- Closes the top front of a sidewalk delivery robot, above a light strip.
- Datum: floor under the drive axle; x across, y forward, z up, in mm.
- Light strip below: level top at z 805.9. Its outline is 430 wide at y 617 and bows forward to y 717 at the centre, with 85 mm corners.
- Roof sheet behind: 3 thick, top at z 910, ends at y 614, and grows 1.9 forward in hot sun.
- Door shoulders beside the roof end at y 615. Their 74 mm rounding must run on across the seam.
- A rubber seal presses on the inside from y 620 to 624.
- A joining piece 80 wide needs a plain inner face at the centre, up to z 826.
- Rain, sun, and now and then a leaning hand.
- 30 a year.

The cap is a curved shell that lives in the sun, and 30 a year will not pay for an injection mould. I vacuum-form it from 6 mm ASA sheet, which stands sunlight, and trim it. The formed surface is 1.9 times the area that the cap covers seen from above, so the draw thins the sheet to about 3.2 mm on average, close to the 3 mm wall that is drawn.

Every wall leans inward, so it lifts straight off its tool: the front by 10 degrees, the sides by nearly 5 at the foot. The top front edge is rounded at 70 mm and the sides at 74, which carries on the doors' shape and avoids sharp corners where the sheet would thin.

The lower edge is one level cut at z 806, so it sits on the light strip with a 0.1 mm line for adhesive. The rear edge is cut at y 617. That leaves 3 mm to the roof, of which hot sun takes 1.9. The inside stays plain for the seal and the joining piece.

CAD program (build123d, mm):

```python
"""Nose cap."""

import math
from functools import cache
from build123d import *

def tan(degrees):
    return math.tan(math.radians(degrees))


def polar(r, degrees):
    return Vector(r, 0).rotate(Axis.Z, degrees)


HEIGHT, HALF, WALL = 910, 250, 3
SIDE_R, WIDEST_Y = 6000, 35  # the sides are barrelled in plan
LEAN_Z, LEAN_R, SHOULDER_R = 640, 2000, 74  # above LEAN_Z they lean in toward the shoulder
TAIL_Y, TAIL_LEAN_Z, TAIL_LEAN_R, TAIL_EDGE_R, TAIL_CORNER_R = -203, 720, 4000, 38, 42
NOSE_Y, NOSE_Z, NOSE_LEAN, NOSE_EDGE_R = 806, 300, 10, 70
NOSE_BOW_R, NOSE_CORNER_R = 1500, 85  # plan of the nose
SKIN_FOOT, WALL_STEPS, SHOULDER_STEPS = 280, 38, 8  # sections of the loft
FALL = 3
CAP_Z = 838
SEAMS, GAP = (-160, 228, 616), 2


def cap_line(y):
    return CAP_Z - y * tan(FALL)


def nose_y(z):
    return NOSE_Y - (z - NOSE_Z) * tan(NOSE_LEAN)


NOSE_CAP_Z = round(cap_line(SEAMS[2]))


def plan(half, tail, nose, tail_r, nose_r, wall):
    """The outline seen from above: a straight tail, barrelled sides, a bowed nose and four round corners."""
    side, side_r, bow, bow_r = Vector(half - SIDE_R + wall, WIDEST_Y), SIDE_R - wall, Vector(0, nose - NOSE_BOW_R + wall), NOSE_BOW_R - wall
    rear = Vector(side.X + math.sqrt((side_r - tail_r) ** 2 - (tail + tail_r - WIDEST_Y) ** 2), tail + tail_r)
    a, b, span = side_r - nose_r, bow_r - nose_r, (bow - side).length
    along, way = (a * a - b * b + span * span) / (2 * span), (bow - side) / span
    front = side + way * along + Vector(-way.Y, way.X) * math.sqrt(a * a - along * along)

    def corner(centre, r, start, end):
        return [centre + v.normalized() * r for v in (start, start.normalized() + end.normalized(), end)]

    back, fore = corner(rear, tail_r, Vector(0, -1), rear - side), corner(front, nose_r, front - side, front - bow)
    right = [back, [back[2], Vector(half, WIDEST_Y), fore[0]], fore]
    left = [[Vector(-p.X, p.Y) for p in arc[::-1]] for arc in right[::-1]]
    arcs = [*right, [fore[2], Vector(0, nose), left[0][0]], *left]
    return Wire([Edge.make_line(left[2][2], back[0]), *(Edge.make_three_point_arc(*arc) for arc in arcs)])


def leaning(z, out, start, big, small, wall):
    """How far an upright wall stands out at z, where it leans in on a big radius from start and turns into the roof on a small one."""
    centre = HEIGHT - small
    if z <= start:
        return out - wall
    if z <= centre + (small - wall) * (centre - start) / (big - small):
        return out - big + math.sqrt((big - wall) ** 2 - (z - start) ** 2)
    return out - big + math.sqrt((big - small) ** 2 - (centre - start) ** 2) + math.sqrt(max((small - wall) ** 2 - (z - centre) ** 2, 0))


def body_section(z, wall):
    half = leaning(z, HALF, LEAN_Z, LEAN_R, SHOULDER_R, wall)
    tail = -leaning(z, -TAIL_Y, TAIL_LEAN_Z, TAIL_LEAN_R, TAIL_EDGE_R, wall)
    centre, lean, r = HEIGHT - NOSE_EDGE_R, math.radians(NOSE_LEAN), NOSE_EDGE_R - wall
    nose = nose_y(z) - wall / math.cos(lean)
    if z > centre + r * math.sin(lean):
        nose = nose_y(centre) - NOSE_EDGE_R / math.cos(lean) + math.sqrt(max(r * r - (z - centre) ** 2, 0))
    upright = math.sqrt(max(1 - (max(z - HEIGHT + SHOULDER_R, 0) / (SHOULDER_R - wall)) ** 2, 0))  # the corners tighten toward the roof
    corners = ((corner - wall) * upright + corner / 2 * (1 - upright) for corner in (TAIL_CORNER_R, NOSE_CORNER_R))
    return Pos(0, 0, z) * plan(half, tail, nose, *corners, wall * upright)


@cache
def body_form(wall=0.0):
    """The robot's upper body, from z 280 to the roof, as one solid; with a wall, the room inside it."""
    shoulder = HEIGHT - SHOULDER_R
    levels = [SKIN_FOOT + (shoulder - SKIN_FOOT) * k / WALL_STEPS for k in range(WALL_STEPS)]
    levels += [shoulder + polar(SHOULDER_R - wall, 90 * k / SHOULDER_STEPS).Y for k in range(SHOULDER_STEPS + 1)]
    return Solid.make_loft([body_section(z, wall) for z in levels])


def zone(corners, x0=-2 * HALF, x1=2 * HALF):
    """What lies behind an outline of (y, z) seen from the side, between two x."""
    return Solid.extrude(Face(Wire.make_polygon([(x0, y, z) for y, z in corners])), (x1 - x0, 0, 0))


def band(y0, y1, low, high, x0=-2 * HALF, x1=2 * HALF):
    """A zone from y0 to y1 between two heights, each a number or a line."""
    z = lambda level, y: level(y) if callable(level) else level
    return zone([(y0, z(low, y0)), (y1, z(low, y1)), (y1, z(high, y1)), (y0, z(high, y0))], x0, x1)


@cache
def body_skin():
    """The hollow body, open below; the cap is cut from it."""
    outer, inner = (body_form(wall).faces().sort_by(Axis.Z) for wall in (0.0, WALL))
    return Solid(Shell([*outer[1:], *inner[1:], Face(outer[0].outer_wire(), [inner[0].outer_wire()])])).fix()


def skin_piece(region):
    with BuildPart() as piece:
        add(body_skin())
        add(region, mode=Mode.INTERSECT)
    return piece.part


@cache
def make_nose_cap():
    return skin_piece(band(SEAMS[2] + GAP / 2, NOSE_Y, NOSE_CAP_Z, HEIGHT + 9))


result = make_nose_cap()
```
